Two upright boards cross the inside of a foosball table under its field. They bear the middle of the field, and between them the ball rolls out to either side. Design one.

Datum: mid-width, at playing-surface height; y along the board, to the right as seen from its outer face, z up.
- Field underside: z = −19. The board may reach down to z = −200.
- Side panels' inner faces: y = ±362, with housings for an 18 mm board, 7 mm deep.
- On the inner face: a 9 mm divider at y = 0, z = −124 to −19; two 9 mm lane floors, upper faces at z = −155 at the side panels, rising 8° toward the middle.
- On the outer face: two 18 mm cheeks at y = ±109, from z = −95 up.
- All these enter by 6 mm.
- A ramp's tongue, 72 mm wide and 9 mm thick, comes through at y = 55, top at z = −95. It must swing out downward, and a 35 mm ball rolls over it.
- 600 a year.

Boards enter this one from both faces, so it must keep its strength where it is grooved. I use 18 mm plywood, sawn to 736 x 161 mm and routed on both sides. The length puts 6 mm into each side panel and leaves 1 mm free at the bottom of the housing.

The grooves are 7 mm deep, so 11 mm is left behind each. The lane grooves pass about 15 mm below the ends of the cheek grooves, so no two meet back to back. Each is 0.3 mm wider than its board, for glue.

The port is 80 x 76 mm, centred at y = 55 and z = −81. It gives the tongue 4 mm on each side. Above the tongue about 51 mm is open for the 35 mm ball. Below it, outside the lane floor's edge, 15 mm lets the tongue tilt. The cutter leaves 3.5 mm corners.

The top edge is straight and carries the field along its whole width.

CAD program (CadQuery, mm):

```python
"""Bulkhead. One wall of the lanes; it also bears the field."""

from math import atan2, cos, degrees, radians, sin
import cadquery as cq

WIDTH = 762
FACING = 1
CORE_W = WIDTH - 2 * FACING
THIN = 9
BOARD = 18
HOUSING, GLUE_GAP, END_PLAY = 6, 0.3, 1  # how far a board enters its housing, and its play across and at each end
HOUSING_DEPTH = HOUSING + END_PLAY
FACED = BOARD + FACING  # the field and the walls round it are MDF under a hard laminate
ROUTED_R = 3.5  # the port's corners are round
INSIDE_Y = CORE_W / 2 - BOARD
SPAN = 2 * (INSIDE_Y + HOUSING)
GOAL_W = 200
POCKET_H = 84
POCKET_Z = -91
LANE_L = 359
LANE_SLOPE = 8
LIP = 22
LANE_Z = POCKET_Z - POCKET_H / 2 - LIP
BULKHEAD_Z = -180
DIVIDER_H = 105
PORT_W, PORT_H, PORT_Y, PORT_Z = 80, 76, 55, -81
CHEEK_Y = (GOAL_W + BOARD) / 2
RAMP_Z = -95
SIGNS = (-1, 1)


def way(angle):
    return cq.Vector(cos(radians(angle)), sin(radians(angle)))


def slanted(start, angle, length, run_out=0):
    """The housing for a thin board whose upper face runs from start at that angle."""
    middle = cq.Vector(start) + way(angle - 90) * (THIN / 2)
    return middle - way(angle) * run_out, middle + way(angle) * length, THIN


def upright(x, low, high, thickness=BOARD):
    return (x, low), (x, high), thickness


BULKHEAD_OUTER = [upright(s * CHEEK_Y, RAMP_Z, -THIN) for s in SIGNS]
BULKHEAD_INNER = [upright(0, -FACED - DIVIDER_H, -THIN, THIN)] + [slanted((-s * INSIDE_Y, LANE_Z), s * LANE_SLOPE, s * LANE_L, s * THIN) for s in SIGNS]


def cut_housings(body, lines, floor):
    for start, end, thickness in lines:
        start, end = cq.Vector(start), cq.Vector(end)
        run = end - start
        middle = (start + end) * 0.5
        width = thickness + GLUE_GAP
        slot = (
            cq.Workplane("XY", origin=(middle.x, middle.y, floor))
            .slot2D(run.Length + width, width, degrees(atan2(run.y, run.x)))
            .extrude(HOUSING_DEPTH)
        )
        body = body.cut(slot)
    return body


def wall(length, low, high):
    """An upright board, lying on its inner face. Here x is the brief's y, y is its z, and z runs to the outer face."""
    return cq.Workplane("XY", origin=(0, low, 0)).box(length, high - low, BOARD, centered=(True, False, False))


def port():
    return (
        cq.Workplane("XY", origin=(PORT_Y, PORT_Z, 0))
        .rect(PORT_W, PORT_H)
        .extrude(BOARD)
        .edges("|Z")
        .fillet(ROUTED_R)
    )


bulkhead = wall(SPAN, BULKHEAD_Z, -FACED).cut(port())
bulkhead = cut_housings(bulkhead, BULKHEAD_INNER, 0)
bulkhead = cut_housings(bulkhead, BULKHEAD_OUTER, BOARD - HOUSING_DEPTH)

result = bulkhead
```
